Each wheel of a small lawn robot is driven straight off its gear motor. This part joins shaft and wheel. Distances run outward from the gearbox face.

- Shaft: 4 mm, 12 mm long, with a flat on its last 8 mm, 1.5 mm from the axis.
- Bracket and screw heads occupy the first 4.4 mm.
- Wheel: a socket for a 12 mm hexagon, 12.3 mm across flats and 5.5 mm deep, whose floor lies at 19 mm. An M4 screw comes in from outside and reaches 6.2 mm past that floor.
- Torque 0.8 N m at peak, in both directions.
- The wheel must come off without disturbing the motor, using hand tools.
- Damp grass and dirt.
- Four a year.

Brass hexagon bar, 12 mm across flats, already has the shape that drives the wheel, so only turning, drilling and tapping remain. C360 cuts cleanly and doesn't rust on damp grass.

The hub is 14 mm long, from 5 mm off the gearbox to the socket's floor, and clears the screw heads by 0.6 mm. The last 6 mm keep the hexagon, with chamfered corners to find the socket. The rest is turned to an 11 mm collar.

An M3 set screw 4 mm from the inner end bears on the shaft's flat. At 0.8 N m it takes about 800 / 1 = 800 N, since the screw's flat tip, 2 mm across, reaches 1 mm to either side of its middle. The collar gives that thread 3.5 mm of length: 800 N over π × 3 × 3.5 mm² is 24 MPa.

The shaft goes 7 mm in, and the M4 wheel screw 6.2 mm from the other end, so they stay 0.8 mm apart.

The part in CadQuery (millimetres):

```python
"""Wheel hub. Origin in its inner end, 5 mm from the gearbox face; z runs outward."""

import math

import cadquery as cq

LEAD_IN, BORE_LEAD = 0.5, 0.3  # chamfers of turned pieces
HUB_AF, HUB_L, HUB_COLLAR_D, HUB_HEX_L = 12, 14, 11, 6  # 12 mm hobby wheel hexagon
HUB_SCREW_Z = 4
HUB_FACE_D = 11.4
SHAFT_D = 4

collar = HUB_L - HUB_HEX_L
turned = (
    cq.Workplane("XZ")
    .polyline([
        (SHAFT_D / 2, BORE_LEAD),
        (SHAFT_D / 2 + BORE_LEAD, 0),
        (HUB_COLLAR_D / 2 - LEAD_IN, 0),
        (HUB_COLLAR_D / 2, LEAD_IN),
        (HUB_COLLAR_D / 2, collar),
        (HUB_FACE_D / 2 + HUB_HEX_L, collar),
        (HUB_FACE_D / 2, HUB_L),
        (SHAFT_D / 2, HUB_L),
    ])
    .close()
    .revolve(360, (0, 0), (0, 1))
)  # shaft bore up to z = 7.5, then M4 for the wheel, drawn as a plain 4 mm hole
screw = cq.Workplane("XZ").center(0, HUB_SCREW_Z).circle(1.5).extrude(-HUB_AF)  # M3 set screw

hub = (
    cq.Workplane("XY")
    .polygon(6, HUB_AF / math.cos(math.pi / 6))
    .extrude(HUB_L)
    .intersect(turned)
    .cut(screw)
)

result = hub
```
